- Closes the bottom of a servo, carries its circuit board and lets the lead out. Rain and spray, -20 to 60 °C.
- Datum: centre of the plan, Z up from the underside. Outside 40 x 20, corners R2.
- Metal case above: lower face at Z 4.0, with a recess 38.4 x 18.4, R1.2, whose floor is at Z 4.8. A gasket 0.57 thick must end at 0.4.
- Four 2 mm screws at X ±17.3, Y ±7.3, heads 4 x 1.2, each pulling 125 N, with O-rings 2 x 0.5. No head may stand out below.
- Board 0.8 thick, X -18 to 15.2, 16 wide, cut back 3.0 round each screw axis. Underside at Z 1.3, with low solder joints beneath.
- Rubber lead grommet at X 20: neck 6.0 wide at Z 0.9, sides leaning out 4°, inner flange 7.4 wide.
- 20,000 a year.

A shallow tray with bosses, a ledge and a notch suits injection moulding, and PA6-GF30 is stiff enough to hold a gasket between four screws.

The outer rim stops at Z 3.6, and a spigot rises inside it to Z 4.8. The spigot lands on the recess floor, so the gasket always ends at 0.4, a 30% squeeze. The spigot has 0.16 of play a side and a 0.3 lead-in.

The screw bosses are 5.4 across. Heads sink into pockets 1.3 deep, and 2.8 glands above squeeze each O-ring against its screw. Each head bears on a ring from 2.8 to 4 mm: 125 N / 6.4 mm² = 20 MPa.

The board rests on a ledge along each side. Between the ledges the floor drops 0.3 to clear the joints, leaving 1.0 of nylon.

The notch is 5.8 wide at its foot, so the neck is squeezed 0.1 a side. It opens upward, and the grommet drops in with the lead already threaded.

The part in FreeCAD (millimetres):

```python
"""Base."""

import math
import FreeCAD as App
import Part
from FreeCAD import Vector

LENGTH, WIDTH, CORNER_R = 40, 20, 2
DRAFT = 1
BASE_H = 3.6
GASKET_GAP = 0.4
MIDDLE_Z = BASE_H + GASKET_GAP
RIM, REGISTER_R, REGISTER_PLAY = 0.8, 1.2, 0.16  # recess in the metal case, and the spigot's play in it, with room for the nylon to scatter and swell
CASE_SCREW_X, CASE_SCREW_Y, CASE_SCREW_SEAT = 17.3, 7.3, 1.3
CASE_SCREWS = [(sx * CASE_SCREW_X, sy * CASE_SCREW_Y) for sx in (1, -1) for sy in (1, -1)]
CASE_CLEAR_D = 2.3
BASE_FLOOR, BASE_WALL, BASE_EDGE_R, BASE_BOSS_D = 1, 1.7, 0.8, 5.4
BASE_REBATE = 0.8
SPIGOT_TOP = MIDDLE_Z + BASE_REBATE
HEAD_ROOM_D, GLAND_D, GLAND_H = 4.2, 2.8, 0.65  # each head bears on 6.4 mm2 round its gland
BOARD_Z = 1.3
LEDGE_W = 1.4
NOTCH_W, NOTCH_DRAFT = 5.8, 4
LEAD_IN = 0.3
RELIEF_INNER_W = 7.4


def lean(height, degrees):
    return height * math.tan(math.radians(degrees))


def rounded(z, length, width, r, x=0):
    dx, dy = length / 2 - r, width / 2 - r
    corners = [(x + dx, dy), (x - dx, dy), (x - dx, -dy), (x + dx, -dy)]
    arcs = [Part.makeCircle(r, Vector(cx, cy, z), Vector(0, 0, 1), 90 * i, 90 * i + 90)
            for i, (cx, cy) in enumerate(corners)]
    edges = []
    for arc, following in zip(arcs, arcs[1:] + arcs[:1]):
        edges += [arc, Part.makeLine(arc.Vertexes[-1].Point, following.Vertexes[0].Point)]
    return Part.Wire(edges)


def outline(z, inset=0, r=CORNER_R):
    """The plan of the case, set in by inset."""
    return rounded(z, LENGTH - 2 * inset, WIDTH - 2 * inset, r)


def base_room_plan(z, inset=0):
    """The room inside the base, between the four screw bosses."""
    boss_r, r = BASE_BOSS_D / 2 + inset, 0.5 - inset
    # Centre of the corner rounding beside a boss, from the screw's axis
    near = WIDTH / 2 - BASE_WALL - 0.5 - CASE_SCREW_Y
    far = math.sqrt((boss_r + r) ** 2 - near ** 2)
    turn = math.atan2(far, -near)
    half = [(near + r, -far),
            (near + r * math.cos(turn / 2), -far + r * math.sin(turn / 2)),
            (near + r * math.cos(turn), -far + r * math.sin(turn))]
    middle = -boss_r / math.sqrt(2)
    corner = half + [(middle, middle)] + [(v, u) for u, v in reversed(half)]

    runs = []
    for sx, sy in ((1, 1), (-1, 1), (-1, -1), (1, -1)):
        points = [Vector(sx * (CASE_SCREW_X + u), sy * (CASE_SCREW_Y + v), z) for u, v in corner]
        if sx * sy < 0:
            points.reverse()
        runs.append(points)
    edges = []
    for points, following in zip(runs, runs[1:] + runs[:1]):
        for i in (0, 2, 4):
            edges.append(Part.Arc(points[i], points[i + 1], points[i + 2]).toShape())
        edges.append(Part.makeLine(points[-1], following[0]))
    return Part.Wire(edges)


def notch_section(x, top=SPIGOT_TOP):
    """The notch for the strain relief, seen from the lead end."""
    low, high = NOTCH_W / 2, NOTCH_W / 2 + lean(top - BASE_FLOOR, NOTCH_DRAFT)
    points = [Vector(x, -low, BASE_FLOOR), Vector(x, low, BASE_FLOOR), Vector(x, high, top), Vector(x, -high, top)]
    return Part.Face(Part.makePolygon(points + points[:1]))


base = Part.makeLoft([outline(0, lean(BASE_H, DRAFT), CORNER_R - lean(BASE_H, DRAFT)), outline(BASE_H)], True, True)
base = base.makeFillet(BASE_EDGE_R, [e for e in base.Edges if e.CenterOfMass.z < 0.01])

# Inside and underside
spigot = Part.Face(outline(BASE_H, RIM + REGISTER_PLAY, REGISTER_R)).extrude(Vector(0, 0, SPIGOT_TOP - BASE_H))
base = base.fuse(spigot).removeSplitter()
base = base.makeChamfer(LEAD_IN, [e for e in base.Edges if e.CenterOfMass.z > SPIGOT_TOP - 0.01])

room = Part.makeLoft([base_room_plan(BOARD_Z, lean(SPIGOT_TOP - BOARD_Z, DRAFT)), base_room_plan(SPIGOT_TOP)], True, True)
base = base.cut(room)

for plan in (
    rounded(BASE_FLOOR, 2 * (CASE_SCREW_X - BASE_BOSS_D / 2 - 0.2), WIDTH - 2 * (BASE_WALL + LEDGE_W), 1),
    rounded(BASE_FLOOR, 8, RELIEF_INNER_W + 0.4, 0.3, LENGTH / 2 - BASE_WALL - 4.1),
):
    base = base.cut(Part.Face(plan).extrude(Vector(0, 0, BOARD_Z - BASE_FLOOR)))

base = base.cut(notch_section(LENGTH / 2 - 3).extrude(Vector(4, 0, 0)))

for d, depth in ((HEAD_ROOM_D, CASE_SCREW_SEAT), (GLAND_D, CASE_SCREW_SEAT + GLAND_H), (CASE_CLEAR_D, SPIGOT_TOP)):
    for x, y in CASE_SCREWS:
        base = base.cut(Part.makeCylinder(d / 2, depth, Vector(x, y, 0)))

result = base.removeSplitter()
Part.show(result)
```
